Each washing machine has eight lift-out side doors, and water runs down inside them. I need a piece for the inside of each door that returns this water to the drip pan: 320 a year, with no dies.

Measure inward from the door's inner face, and up from the top edge of the pan's side wall. That edge flares toward the door and lies 16.6 mm in; lower down, the wall's inner face is 26 mm in. The frame posts behind both ends of the door also have their faces 26 mm in.

The door is 304 sheet, 953 mm wide, with its edges folded inward; 947 mm of its inner face is flat. Door and pan slope 12.5° along the door's width. What misses the pan drips into the door's lower track, which drains to the tank. To open it, one person lifts it 16.5 mm and swings its foot outward. The complete door may weigh 12 kg.

The piece sees spray, a daily hose and dilute peracetic acid, but no other load.

Water on the door has to cross the gap to the pan and drop inside its edge. A folded strip of 1.5 mm 304 does this, laser-cut and bent once. It welds to the 304 door and adds only about 0.5 kg to what the operator lifts.

A 15 mm leg lies flat on the door for welding. From its foot, 27 mm above the pan's edge, a blade slopes down at 45°, 23 mm in and 23 mm down, so water runs off it.

The blade's lower corner is 23 mm from the door, while the pan's edge is 16.6 mm from it. Drops therefore fall about 6 mm inside. The sheet's thickness brings the tip to 24 mm, which leaves 2 mm to the frame posts. It hangs about 4 mm above the pan's edge, so it swings out freely with the lifted door.

The strip is 947 mm long and fills the flat between the door's folds. On the 12.5° slope, water drifts up to 104 mm toward the door's low end as it runs down the 467 mm above the strip. About 5.5% of it therefore reaches the low fold and can pass the strip through the 1.5 mm gap at its end. The lower track drains this to the tank.

CAD program (CadQuery, mm):

```python
"""Drip lip. Its leg lies on the door's inner face, z = 0; y is up from the bend, which is 27 mm above the pan's edge."""

import math
import cadquery as cq

SKIN = 1.5  # sheet thickness of strip, door and pan
DOOR_PITCH = 955
DOOR_GAP = 2
DRIP_LEG, DRIP_REACH = 15, 23  # a lip inside each door throws the spray over the pan's wall

slant = SKIN * math.sqrt(0.5)  # the skin's thickness along y and z on the 45 degree flange

lip = (
    cq.Workplane("YZ")
    .polyline([
        (-DRIP_REACH, DRIP_REACH),
        (0, 0),
        (DRIP_LEG, 0),
        (DRIP_LEG, SKIN),
        (SKIN * math.tan(math.radians(22.5)), SKIN),
        (-DRIP_REACH + slant, DRIP_REACH + slant),
    ])
    .close()
    .extrude((DOOR_PITCH - DOOR_GAP) / 2 - 2 * SKIN, both=True)
)

# the bend: outer face, then inner face
lip = lip.edges(cq.selectors.NearestToPointSelector((0, 0, 0))).fillet(2 * SKIN)
lip = lip.edges(
    cq.selectors.NearestToPointSelector((0, SKIN * math.tan(math.radians(22.5)), SKIN))
).fillet(SKIN)

result = lip
```
